Where the lead leaves a splash-proof servo, the opening must be sealed and the lead held against a tug. The opening is a notch 5 mm wide and 4 mm high in a 1.3 mm end wall, closed from below by the cover, whose flat rim is the datum for height. The cover's own seal, a 0.7 mm O-ring in a groove 0.52 mm deep, runs across under the notch. The lead has three cores of 1.25 mm, side by side at 1.3 mm pitch, with their centres 2.25 mm up. Inside, a circuit board ends 1.2 mm from the wall. Outside, the 40.5 mm long case has to pass through a 41 mm tray opening with the seal in place. The servo works in rain and dust, with grease inside. The quantity is 20,000 a year.

The seal has to work by its own squeeze, since notch and cover simply close round it. I mould it in NBR, which stands the grease.

The neck is 5.6 x 4.6 mm in a 5 x 4 mm notch, so it is squeezed by 0.6 mm both ways when the cover goes on. The flange inside is 1 mm thick and laps the notch by 0.8 mm at the sides and top. It lies between wall and board with 0.2 mm to spare and can't be pulled out through the wall.

One passage serves all three cores: 1.1 mm scallops on 1.25 mm insulation, joined by a 0.5 mm slit, seal and grip the lead. A slide in the mould forms it. Outside, the neck has no boot and ends 0.15 mm inside the wall's face as moulded. Rubber keeps its volume: between notch and lead the neck's section shrinks from 22.7 to 16.3 mm², so its length of 1.15 mm grows by about 0.45 mm. If half of that goes outward, the case measures 40.6 mm over the neck, and if all of it does, 40.8 mm, which passes the tray. A tapered boot 0.4 mm proud would make 40.9 mm as moulded, but 41.1 to 41.35 mm once squeezed, which is 0.1 to 0.35 mm too long. Even a boot moulded flush with the wall could reach 40.95 mm, and 0.05 mm is too little for the tolerances of rubber and case.

The model, in FreeCAD:

```python
"""Grommet. Origin in the outer face of the end wall, at the seam; the neck is squeezed in its notch, and the flange lies between wall and board."""

import math

import FreeCAD as App
import Part
from FreeCAD import Vector

COVER_H = 3
SEAM_BREAK = 0.15  # the neck ends this far inside the wall's face, for it grows outward when squeezed
WALL = 1.3
LIP_H = 0.6
BOARD_T = 1
BOARD_Z = COVER_H + LIP_H
LEAD_PITCH = 1.3
LEAD_Z = BOARD_Z + BOARD_T + LEAD_PITCH / 2
NOTCH_W, NOTCH_H, GROMMET_SQUEEZE, CORE_HOLE_D, CORE_SLIT = 5, 4, 0.6, 1.1, 0.5
FLANGE_T, FLANGE_LAP = 1, 0.8


def core_holes():
    """One passage for the flat lead, scalloped to its three cores, which it seals and grips."""
    length = 2 * (WALL + FLANGE_T)
    r = CORE_HOLE_D / 2
    s = CORE_SLIT / 2
    c = math.sqrt(r**2 - s**2)  # from a core's centre to where its hole meets the slit
    p = LEAD_PITCH

    def at(y, z):
        return Vector(-length, y, LEAD_Z - COVER_H + z)

    profile = [
        Part.Arc(at(-p + c, -s), at(-p - r, 0), at(-p + c, s)),
        Part.LineSegment(at(-p + c, s), at(-c, s)),
        Part.Arc(at(-c, s), at(0, r), at(c, s)),
        Part.LineSegment(at(c, s), at(p - c, s)),
        Part.Arc(at(p - c, s), at(p + r, 0), at(p - c, -s)),
        Part.LineSegment(at(p - c, -s), at(c, -s)),
        Part.Arc(at(c, -s), at(0, -r), at(-c, -s)),
        Part.LineSegment(at(-c, -s), at(-p + c, -s)),
    ]
    wire = Part.Wire([g.toShape() for g in profile])
    return Part.Face(wire).extrude(Vector(2 * length, 0, 0))


holes = core_holes()

neck_w = NOTCH_W + GROMMET_SQUEEZE
neck = Part.makeBox(WALL - SEAM_BREAK, neck_w, NOTCH_H + GROMMET_SQUEEZE, Vector(-WALL, -neck_w / 2, 0))
flange_w = NOTCH_W + 2 * FLANGE_LAP
flange = Part.makeBox(FLANGE_T, flange_w, NOTCH_H + FLANGE_LAP, Vector(-WALL - FLANGE_T, -flange_w / 2, 0))
grommet = neck.fuse(flange).removeSplitter().cut(holes)

result = grommet.removeSplitter()
Part.show(result)
```
